The battery of a small tracked robot must not shift as the machine brakes, climbs or bumps. Design what locates it on the hull's floor.

The battery is a block 210 mm long (x), 260 wide (y) and 105 high, with 4 mm rounded edges, and weighs 7 kg. It is lowered in from above; foam pads over it hold it down. Take the battery's centre and the floor's upper face as datum. The floor is flat 2 mm mild steel. Hull ribs stand at y = ±138.5, and the battery's terminals leave its rear face 60 mm up.

Sideways or lengthways, allow three times the weight, 206 N. The place is dry once the hull is closed, but the hull is painted in one piece with whatever is fixed in it. 300 a year.

A shallow tray with four upturned flanges holds the block in both directions and leaves its top free for lifting. I make it from one 2 mm S235 blank, laser-cut and bent, so that it welds to the floor and is painted with it.

The inside is 212 × 262 mm, 1 mm of play on each side. Outside it is 266 mm wide, 5.5 mm clear of the ribs. The flanges are 20 mm high: above the battery's rounded lower edge and far below its terminals. If all 206 N pushes on the top of a 192 mm long flange, the bend sees 206 × 18 / (192 × 2² / 6) = 29 MPa, which is low for this steel.

The flanges stop 12 mm short of each corner, so they bend without touching and need no corner welds. A 160 × 210 mm opening in the bottom saves about half a kilogram and leaves a frame under the battery's edges.

CAD program (CadQuery, mm):

```python
"""Battery cradle."""

import cadquery as cq

SHEET_T = 2
BEND_R = 2
BATTERY = (210, 260, 105)
CRADLE_H, CRADLE_PLAY, CRADLE_NOTCH = 20, 1, 12


def bent_sheet(half, half_length):
    """A sheet along Y that bends up at both sides; half is to its outside."""
    outside = (
        cq.Workplane("XY")
        .box(2 * half, 2 * half_length, CRADLE_H, centered=(True, True, False))
        .edges("|Y and <Z")
        .fillet(BEND_R + SHEET_T)
    )
    inside = (
        cq.Workplane("XY")
        .box(2 * (half - SHEET_T), 2 * half_length, CRADLE_H, centered=(True, True, False))
        .edges("|Y and <Z")
        .fillet(BEND_R)
        .translate((0, 0, SHEET_T))
    )
    return outside.cut(inside)


CRADLE_HALF = [size / 2 + CRADLE_PLAY + SHEET_T for size in BATTERY[:2]]

half_x, half_y = CRADLE_HALF
window = (
    cq.Workplane("XY")
    .box(BATTERY[0] - 50, BATTERY[1] - 50, SHEET_T, centered=(True, True, False))
    .edges("|Z")
    .fillet(15)
)
cradle = (
    bent_sheet(half_x, half_y - CRADLE_NOTCH)
    .union(bent_sheet(half_y, half_x - CRADLE_NOTCH).rotate((0, 0, 0), (0, 0, 1), 90))
    .cut(window)
)

result = cradle
```
